We need a replaceable plate for the gripping face of a vise jaw. The jaw is a flat face 146 mm wide and 42 mm high above ground rails. Taking the rail tops and the jaw's centre line as datum, its two M10 tapped holes are at height 24 mm, 98 mm apart, with 20.5 mm of thread. Screws are M10 × 25 with heads 16 across and 10 high; nothing may stand out of the gripping face.

The plate presses on work at least 140 mm wide, with up to 41 kN, sometimes on a small hard part. One jaw slides, so the plate must never scrape the rails. Users also fit the plates on the outer faces of the jaws and hold thin sheet on the jaw tops between them, so it must stand about 3 mm above the jaw. Two per vise, 6,000 a year.

Small hard workpieces would dent a soft plate, so it is 42CrMo4, milled from flat bar, hardened to about 54 HRC and ground. It is 160 mm wide, so it overhangs the jaw by 7 mm a side.

The holes are 10.5 mm and the thread of an M10 screw may measure only 9.73 mm, which lets the plate float up to 0.38 mm on its screws. A lift of 0.3 mm off the rails would be 0.08 mm too little even for a level plate. A tilted one, with one hole low and the other high, comes down 0.57 mm at the jaw's side (0.38 × 73 / 49). I place the holes 23 mm above the lower edge, so the plate sits 1 mm off the rails, which leaves about 0.4 mm for errors in the holes' places. With a height of 44.3 mm, it stands 3.3 mm above the jaw.

At 18 mm thick, it takes an 11 mm deep counterbore that hides the head by 1 mm. The 7 mm left beneath lets the screw reach 18 mm into the jaw. The counterbore's floor has a small corner radius, which lowers the risk of cracks in hardening, and all outer edges are chamfered 0.5 mm.

CAD program (build123d, mm):

```python
"""Jaw plate, lying on its back: X runs up from its lower edge, which sits PLATE_LIFT above the rails, and Z runs out from the jaw."""

from build123d import *

PLATE_W, PLATE_H, PLATE_T, PLATE_PITCH, PLATE_HOLE_H = 160, 44.3, 18, 98, 24
PLATE_HOLE, PLATE_COUNTERBORE, PLATE_SEAT, PLATE_SEAT_R = 10.5, 18, 7, 0.76
PLATE_LIFT = 1  # from the rails to the plate's lower edge, with the screws in the middle of their holes; a tilted plate can drop 0.57
EDGE = 0.5


def level(shape, z):
    return shape.edges().filter_by(lambda e: abs(e.bounding_box().min.Z - z) + abs(e.bounding_box().max.Z - z) < 0.01)


with BuildPart() as plate:
    Box(PLATE_H, PLATE_W, PLATE_T, align=(Align.MIN, Align.CENTER, Align.MIN))
    chamfer(plate.edges(), EDGE)
    with Locations(*[(PLATE_HOLE_H - PLATE_LIFT, side * PLATE_PITCH / 2, PLATE_T) for side in (-1, 1)]):
        CounterBoreHole(PLATE_HOLE / 2, PLATE_COUNTERBORE / 2, PLATE_T - PLATE_SEAT)
    fillet(level(plate, PLATE_SEAT).sort_by(SortBy.RADIUS)[-2:], PLATE_SEAT_R)

result = plate.part
```
